The two rear castors of a cargo robot share one crosswise beam that swings 1.5° each way about a central pin, so that both stay on an uneven floor. Design that beam.

All sizes are in mm from the pin's axis, y sideways and z up.
- Pivot boss: a 40 neck passes through the beam at the datum.
- Load: 3.9 kN down at the pin, shared by the castors at y ±230; allow double for steps. Their swivel axes stand 17.5 behind the beam's mid-plane, and the wheels trail by 25.
- Castor pads: tops at z 17. They are full width from y ±168 outward; inboard of that, to y ±143, two tails 15.4 apart flank the beam.
- A shelf above has its underside at z 42.6 and must never be touched.
- The floor is 150 below the pin.
- 300 robots a year, one beam each.

Bending is greatest at the pin: 1.95 kN x 230 mm = 450 N m. The beam is therefore deepest there, 80 mm, and tapers toward the castors. Laser-cut S235 plate 15 mm thick fits between the pads' tails with 0.4 mm to spare. Around the 40.4 mm hole the bending stress is about 38 MPa, or 77 MPa at double load.

Driving forward, the wheels stand 17.5 + 25 = 42.5 mm behind the beam's mid-plane and also twist each half with 1.95 kN x 42.5 mm = 83 N m. Just inboard of the step, where the plate is 45 mm deep, that makes about 31 MPa of shear. With the bending there it comes to about 117 MPa at double load, half of S235's yield.

The top edge is at z 35. At full swing its shoulder at y 166 rises 4.3 mm and still passes 3 mm under the shelf, so the extra depth goes downward, to z -45.

At each end the beam steps up and lies on the pad for about 40 mm. The castor's load acts 22 mm beyond the beam's end and levers the pad away from the beam at its inner end, so the welds carry load. With only the nose welded, its 18 mm depth at the step would take 1.95 kN x 64 mm = 125 N m alone: 154 MPa, or 308 MPa at double load, above S235's yield of 235 MPa. The tails must therefore be welded to the beam's sides too, above and below. A folded or boxed beam would be lighter, but it wouldn't fit between the tails.

CAD program (CadQuery, mm):

```python
"""Swing beam, about its pin: x is sideways, y up and z along the pin. Heights in the constants are from the floor"""

import cadquery as cq

SIDES = (-1, 1)
ARM_T = 15
SWING_Z = 150
SWING_TOP = 185
SWING_LOW = 105
SWING_NOSE = 208
BOSS_HOLE = 40.4
CASTOR_Y = 230
CASTOR_H = 155
PAD_T = 12
PAD_HALF = (62, 56)
PAD_TOP = CASTOR_H + PAD_T

step = CASTOR_Y - PAD_HALF[0] - 2
# corners (x, y) or (x, y, radius)
half = [(50, SWING_LOW, 100), (step, 140, 12), (step, PAD_TOP, 1.5), (SWING_NOSE, PAD_TOP), (SWING_NOSE, PAD_TOP + 9, 4), (step, SWING_TOP, 60)]
beam = (
    cq.Workplane("XY")
    .polyline([(s * c[0], c[1] - SWING_Z) for s in SIDES for c in half[::s]])
    .close()
    .extrude(ARM_T / 2, both=True)
)
for x, y, *radius in half:
    if radius:
        beam = (
            beam.edges("|Z")
            .filter(lambda e: abs(abs(e.Center().x) - x) < 0.01 and abs(e.Center().y + SWING_Z - y) < 0.01)
            .fillet(radius[0])
        )

result = beam.faces(">Z").workplane(origin=(0, 0, 0)).hole(BOSS_HOLE)
```
